This pulley turns the ball nut that lifts a robot's shaft, at up to 5200 rpm and about 4 N m. The nut hangs face down: its end is 45 mm across with four M5 threads, 12 mm deep, on a 36 mm circle, and a 25 mm shaft passes through it. The belt is HTD 5M, 15 mm wide, with its middle 3 mm below the nut's face, and needs 36 teeth here; a fixed plate begins 9 mm above that face and another pulley 15.5 mm below it. The belt hangs here slack until its motor is fitted, and the motor's pulley has a flange on each side of it. 400 robots a year, one in each.

Room is short along the shaft, so the pulley wraps round the end of the nut. A 45 mm recess, 6 mm deep, centres it there and lets the teeth lie beside the nut. From the other end a 47 mm counterbore, 5.5 mm deep, sinks the heads of the M5 screws. Between them a 7 mm web remains, and M5 × 16 screws keep 9 mm of thread. The whole pulley is 18.5 mm high and leaves 3 mm to its neighbour below.

Only the lower end has a flange, 62 mm across and 1.5 thick: it carries the slack belt until the motor is in, and after that the motor's pulley guides it. The 26 mm bore clears the shaft. I take 6061-T6, because at this speed a light rim saves motor torque. It is turned for concentricity, then drilled, and the teeth are milled; 2.5 mm of metal is left under the tooth gaps at the counterbore.

The part in build123d (millimetres):

```python
"""Screw pulley, drawn upside down: z = 0 is its upper end in the robot, +z points down, and the nut's face lies on z = 6."""

import math
from build123d import *

def circle_of(count, radius, start=0):
    return [(radius * math.cos(a), radius * math.sin(a)) for a in (math.radians(start + 360 * k / count) for k in range(count))]


CLEARANCE = {3: 3.4, 4: 4.5, 5: 5.5, 6: 6.6, 8: 9}
LEAD_IN = 0.5
NUT_D = 45
PULLEY_SCREWS = circle_of(4, 18, 45)
HTD = {5: (0.572, 1.168, 3.1, 2.1, 0.6), 8: (0.686, 1.554, 5.25, 3.6, 1)}
LIFT_PITCH = 5
LIFT_TEETH = 36
LIFT_PULLEY_H = 18.5
LIFT_RECESS = 6
PULLEY_BORE = 26
PULLEY_FLANGE_T = 1.5
HEAD_ROOM_D = 47
HEAD_ROOM_H = 5.5
UP = (0, 0, 1)
ON_FLOOR = (Align.CENTER, Align.CENTER, Align.MIN)


def rod(d, z0, z1, spots=((0, 0),), mode=Mode.ADD):
    with Locations(*[(x, y, z0) for x, y in spots]):
        Cylinder(d / 2, z1 - z0, align=ON_FLOOR, mode=mode)


def bore(d, z0, z1, spots=((0, 0),)):
    rod(d, z0, z1, spots, Mode.SUBTRACT)


def sink(points, way, *section):
    """Holes of one half section, given as (radius, depth), that go in along way."""
    tool = Solid.revolve(Face(Wire.make_polygon([(r, 0, depth) for r, depth in section])), 360, Axis.Z)
    with Locations(*[Plane(point, z_dir=way) for point in points]):
        add(tool, mode=Mode.SUBTRACT)


def flare(length, angle):
    return length * math.tan(math.radians(angle))


def seat(point, way, d, depth, lead=(LEAD_IN, 45)):
    """A pilot bore with its lead-in."""
    mouth = d / 2 + flare(*lead)
    sink([point], way, (0, -1), (mouth, -1), (mouth, 0), (d / 2, lead[0]), (d / 2, depth), (0, depth))


def tip_diameter(pitch, teeth):
    return teeth * pitch / math.pi - 2 * HTD[pitch][0]


def grooves(pitch, teeth, turn=0):
    """Centres of the grooves' round bottoms; the first lies toward -y, or so many pitches further."""
    _, _, width, depth, _ = HTD[pitch]
    return circle_of(teeth, tip_diameter(pitch, teeth) / 2 - depth + width / 2, 360 * turn / teeth - 90)


def toothed_plan(pitch, teeth, turn=0):
    (_, _, width, _, tip), r = HTD[pitch], tip_diameter(pitch, teeth) / 2
    with BuildSketch() as plan:
        Circle(r)
        with Locations(*grooves(pitch, teeth, turn)):
            Circle(width / 2, mode=Mode.SUBTRACT)
        fillet([v for v in plan.vertices() if math.hypot(v.X, v.Y) > r - 0.001], tip)
    return plan.sketch


def flange_diameter(pitch, teeth):
    return 2 * math.ceil(tip_diameter(pitch, teeth) / 2 + 2.3)


pitch = LIFT_PITCH
teeth = LIFT_TEETH
height = LIFT_PULLEY_H
recess = LIFT_RECESS
flange_z = LIFT_PULLEY_H - PULLEY_FLANGE_T

with BuildPart() as pulley:  # the recess for the nut opens on z = 0; the flange is at the end that lies lowest in the robot, and the slack belt goes on over it from below
    extrude(toothed_plan(pitch, teeth), height)
    rod(flange_diameter(pitch, teeth), flange_z, flange_z + PULLEY_FLANGE_T)
    seat((0, 0, 0), UP, NUT_D, recess)
    bore(PULLEY_BORE, 0, height)
    bore(CLEARANCE[5], 0, height, PULLEY_SCREWS)
    bore(HEAD_ROOM_D, height - HEAD_ROOM_H, height)

result = pulley.part
```
